Gas struts on a sewer crawler's camera lift pivot at four places, and each wants a small sleeve to turn on: 800 a year. Take the flat face that the sleeve stands on as datum.

That face has a round seat, 8 mm across and 2.2 deep, round an M5 hole. The strut's eye has an 8 mm bore and lies from 5 to 13 mm above the face. An M5 screw passes through everything, with a washer of 15 mm under its head to keep the eye on. The strut pushes sideways with 50 N and, each time the camera is raised, swings through 8° at two of the places and 67° at the other two. The eye must stay free when the screw is tight, and the sleeve has to stay put when the strut is changed. Expect water and grit.

If the screw clamped the eye, the strut would bind, so the sleeve is made longer than the eye and takes the clamping itself. A 12 mm shoulder ends at 4.8 and the journal at 13.2, which leaves the 8 mm eye 0.2 on each side.

The journal is 7.94 mm for a running fit. Its bore of 5.2 clears the screw and leaves a wall of 1.4 mm. The screw loads it most: tightened to 3 N m, an M5 clamps with about 3 kN, which is 106 MPa on the journal's 28 mm². Under the washer the chamfers leave only 16 mm² of end face, and there it is 189 MPa, just below the 205 MPa at which 304 yields, so the screw gets no more than 3 N m. The strut adds little: 50 N at 4.2 mm from the shoulder gives 5 MPa.

Below the shoulder a spigot of 8.02 mm, 2 long, is pressed into the seat. It holds the sleeve when the screw is out and centres it, and the 0.2 mm left under it lets the shoulder seat first.

All of it is round about one axis, so it is turned from stainless 304 bar, which needs no coating in the wet.

CAD program (FreeCAD, mm):

```python
"""Strut sleeve."""

import FreeCAD as App
import Part
from FreeCAD import Vector

GRIP = 0.02
END_PLAY = 0.2
ARM_Y = 49
PIVOT_D = 8
SLEEVE_D = 12
SLEEVE_BORE = 5.2
SLEEVE_SPIGOT = (8, 2)
STRUT_Y = 40
STRUT_EYE_W = 8


def turned(outline):
    points = [Vector(r, 0, z) for r, z in outline]
    half = Part.Face(Part.makePolygon(points + points[:1]))
    return half.revolve(Vector(0, 0, 0), Vector(0, 0, 1), 360)


def sleeve(length, eye):
    """A spacer with a spigot that is pressed in, and the journal that an eye of that width turns on."""
    start, end = -SLEEVE_SPIGOT[1], length + eye + 2 * END_PLAY
    spigot = (SLEEVE_SPIGOT[0] + GRIP) / 2
    body = SLEEVE_D / 2
    journal = (PIVOT_D - 0.06) / 2
    bore = SLEEVE_BORE / 2
    edge = 0.3
    return [
        (bore + edge, start),
        (spigot - edge, start),
        (spigot, start + edge),
        (spigot, 0),
        (body - edge, 0),
        (body, edge),
        (body, length - edge),
        (body - edge, length),
        (journal, length),
        (journal, end - edge),
        (journal - edge, end),
        (bore + edge, end),
        (bore, end - edge),
        (bore, start + edge),
    ]


STRUT_GAP = ARM_Y - STRUT_Y - STRUT_EYE_W / 2 - END_PLAY
STRUT_SLEEVE = sleeve(STRUT_GAP, STRUT_EYE_W)

result = turned(STRUT_SLEEVE)
Part.show(result)
```
